A small gear takes power for a scrubbing brush from a ring gear inside a pool robot's wheel. It runs in open water with sand in it.

Datum: the shoulder of the brush's shaft, z outward.
- Ring gear: internal, acetal, module 2, 56 teeth, 20 degrees, profile shift 0.3; centre distance 38 mm. Its tooth spaces are drafted: 0.45 mm wider than nominal at z = 0, 0.11 mm at z = 16. The brush must turn 3.1 times as fast as the wheel.
- Shaft end: hexagon, 10 mm across flats at its tip, 13 long from the shoulder, with draft; a 3.5 mm screw enters its end.
- The wheel's web passes at z = 21, and the screw's 2.9 mm head must clear it.
- Worst load: 92 N at the teeth, when the brush jams; 73 rpm.
- No lubrication. 80,000 a year.

A ratio of 3.1 on 56 teeth gives 18 teeth, and their pitch radius of 18 mm fits the 38 mm centre distance. Acetal runs dry or wet and moulds to gear accuracy. But the ring is acetal too, and like on like wears faster than unlike plastics: the pair's wear in sandy water is still to be tested before the mould is made, with PBT as the fallback for this gear.

- The face is 16 mm wide. A jam's 92 N then bends a tooth at roughly 92 / (16 × 2 × 0.36) = 8 MPa. The screw's head ends at z = 18.9, clear of the web.
- The teeth are thinned by 0.3 mm at mid-width, and taper to match the ring's. With the ring's wider spaces the backlash is nearly 0.6 mm, so that finer grit passes instead of locking the mesh. The gear's tooth roots are rounded by 0.6 mm against cracks.
- A ring-shaped hollow from the shoulder side leaves a thin rim, a hub and a 2.5 mm web. A solid gear would sink and lose its tooth form.
- The hexagon socket, 10.1 across flats at its bottom, carries the torque. A 3 mm end wall with a 4 mm hole takes the screw.

The model, in CadQuery:

```python
"""Brush gear."""

import math
import cadquery as cq

WALL = 3
SLOPE = math.tan(math.radians(0.75))  # usual draft
THIN_CORNER_R = 1.2
MODULE, SHIFT, BACKLASH, TOOTH_ROOT_R = 2, 0.3, 0.3, 0.6
BRUSH_TEETH = 18
GEAR_W = 16
FRONT_HEX = 10
S35 = (3.5, 2.8, 4, 7.5)


def polar(r, angle):
    return r * math.cos(math.radians(angle)), r * math.sin(math.radians(angle))


def teeth(count, z, grow=0.0, addendum=1.0, dedendum=1.25):
    """The outline of an involute gear at height z, with a tooth on +x."""
    pressure, pitch_r = math.radians(20), MODULE * count / 2
    base_r, involute = pitch_r * math.cos(pressure), lambda a: math.tan(a) - a
    tip_r, root_r = (pitch_r + MODULE * (SHIFT + h) + grow for h in (addendum, -dedendum))
    half = (MODULE * (math.pi / 4 + SHIFT * math.tan(pressure)) + grow) / pitch_r + involute(pressure)
    low = max(base_r, root_r + 0.4)
    flank = [(r, math.degrees(half - involute(math.acos(base_r / max(r, base_r))))) for r in (root_r, low, (low + tip_r) / 2, tip_r)]
    line = cq.Workplane("XY", origin=(0, 0, z))
    for k in range(count):
        up, down = ([polar(r, 360 * k / count + s * a) for r, a in flank] for s in (-1, 1))
        line = line.lineTo(*up[0]) if k else line.moveTo(*up[0])
        line = (
            line.lineTo(*up[1])
            .threePointArc(up[2], up[3])
            .lineTo(*down[3])
            .threePointArc(down[2], down[1])
            .lineTo(*down[0])
        )
    return line.close().val()


def gear_blank(count):
    return cq.Solid.makeLoft([teeth(count, z, grow - BACKLASH / 2) for z, grow in ((0, 0.08), (GEAR_W, -0.08))], True)


# the tooth roots are the only upright edges inside the base circle
root_limit = MODULE * (BRUSH_TEETH / 2 + SHIFT - 1.25) + 0.2
gear = (
    cq.Workplane(obj=gear_blank(BRUSH_TEETH))
    .edges()
    .filter(lambda e: 1 < e.Center().z < GEAR_W - 1 and math.hypot(e.Center().x, e.Center().y) < root_limit)
    .fillet(TOOTH_ROOT_R)
)

groove = (
    cq.Workplane("XZ")
    .polyline([(7.8, -1), (14.2, -1), (13.9, GEAR_W - 2.5), (8.1, GEAR_W - 2.5)])
    .close()
    .revolve(360, (0, 0, 0), (0, 1, 0))
    .faces(">Z")
    .edges()
    .fillet(THIN_CORNER_R)
)

hex_depth = GEAR_W - WALL + 1
hex_flats = FRONT_HEX + 0.1
hex_socket = (
    cq.Workplane("XY", origin=(0, 0, -1))
    .polygon(6, 2 * (hex_flats + 2 * SLOPE * hex_depth) / math.sqrt(3))
    .workplane(offset=hex_depth)
    .polygon(6, 2 * hex_flats / math.sqrt(3))
    .loft(ruled=True)
)

bore = cq.Workplane("XY").circle(S35[2] / 2).extrude(GEAR_W)

result = gear.cut(groove).cut(hex_socket).cut(bore)
```
